The deck is the upper of two plates that hold the king pins of a crane's four swinging legs. Positions are from the slewing axis.

- King pins, 40 mm, at (±170, ±272).
- Three walls carry the deck from below. They stand 165 to 190 mm from the axis and reach 145 mm to each side of their middles.
- The column's round foot, 310 mm across, is lowered through the middle.
- Four proximity switches, M18 x 1, look down at (±123, ±231).
- A cover is held by four M6 screws on a 370 mm circle.
- With one foot of the machine light, a leg pushes its pin inward with up to 123 kN, along a line 30° to 52.5° from across the machine.
- The pins must line up with those in the plate below.
- Outdoors; 25 a year.

The walls' corners lie hypot(190, 145) = 239 mm from the axis, so a ring 500 mm across just covers them. Its 324 mm opening lets the column's foot through with 7 mm all round.

The pins stand 321 mm out, beyond the ring. Four arms, 76 mm wide and pointing inward at 45°, reach them. That direction lies inside the legs' working sector, so most of the thrust runs along the arm. R30 blends join the arms to the ring where they also bend sideways.

I take S355, 25 mm thick. A pin then bears with 123,000 / (40 x 25) = 123 MPa, and 18 mm of steel stays around each hole. The switches sit in the arms, in tapped holes, so they need no brackets.

The laser cuts the outline. The king pin holes are bored in line with those of the lower plate only after welding, because the seams pull the plates out of place.

The part in FreeCAD (millimetres):

```python
"""Deck."""

import FreeCAD as App
import Part
from FreeCAD import Vector
from math import atan2, cos, degrees, hypot, radians, sin

BIG_PIN = 40
BASE_T = 25
KING_X = 170
KING_Y = 272
DECK_R = 250
DECK_BLEND = 30
SWITCH_M, SWITCH_R, SWITCH_SECTOR = 18, 62, (30, 52.5)  # a switch sees a leg in its working sector
LEGS = (((-1, -1), 30, 0), ((1, -1), 45, 800), ((1, 1), 52.5, 800), ((-1, 1), 45, 200))


def polar(r, angle):
    return r * cos(radians(angle)), r * sin(radians(angle))


def circle_of(pcd, count, start=None):
    return [polar(pcd / 2, (180 / count if start is None else start) + 360 * k / count) for k in range(count)]


def grid(w, h, x=0, y=0):
    return [(x + i * w / 2, y + j * h / 2) for i in (-1, 1) for j in (-1, 1)]


def holes(d, *spots):
    """Holes right through, along z."""
    return [Part.makeCylinder(d / 2, BASE_T + 2, Vector(x, y, -1)) for x, y in spots]


def sector_switches():
    x, y = polar(-SWITCH_R, sum(SWITCH_SECTOR) / 2)
    return [(i * (KING_X + x), j * (KING_Y + y)) for (i, j), _, _ in LEGS]


def make_arm(i, j):
    """Slot-shaped arm from the king pin inwards."""
    length, r = 140, 76 / 2
    a, b = Vector(-length, -r, 0), Vector(0, -r, 0)
    c, d = Vector(0, r, 0), Vector(-length, r, 0)
    outline = Part.Wire([
        Part.LineSegment(a, b).toShape(),
        Part.Arc(b, Vector(r, 0, 0), c).toShape(),
        Part.LineSegment(c, d).toShape(),
        Part.Arc(d, Vector(-length - r, 0, 0), a).toShape(),
    ])
    arm = Part.Face(outline).extrude(Vector(0, 0, BASE_T))
    arm.Placement = App.Placement(
        Vector(i * KING_X, j * KING_Y, 0),
        App.Rotation(Vector(0, 0, 1), degrees(atan2(j, i))),
    )
    return arm


def make_deck():
    # the disc's seam is turned into an arm, so the rim stays whole
    disc = Part.makeCylinder(DECK_R, BASE_T)
    disc.rotate(Vector(0, 0, 0), Vector(0, 0, 1), degrees(atan2(KING_Y, KING_X)))
    part = disc.multiFuse([make_arm(i, j) for i, j in grid(2, 2)]).removeSplitter()

    # upright edges where the arms leave the rim
    corners = [
        e for e in part.Edges
        if len(e.Vertexes) == 2
        and abs(e.BoundBox.ZLength - BASE_T) < 0.1
        and abs(hypot(e.CenterOfMass.x, e.CenterOfMass.y) - DECK_R) < 0.1
        and abs(e.CenterOfMass.y) > 1
    ]
    part = part.makeFillet(DECK_BLEND, corners)

    part = part.cut(Part.makeCylinder(162, BASE_T + 2, Vector(0, 0, -1)))
    return part.cut(
        holes(BIG_PIN, *grid(2 * KING_X, 2 * KING_Y))
        + holes(6, *circle_of(370, 4))
        + holes(SWITCH_M, *sector_switches())
    )


result = make_deck()
Part.show(result)
```
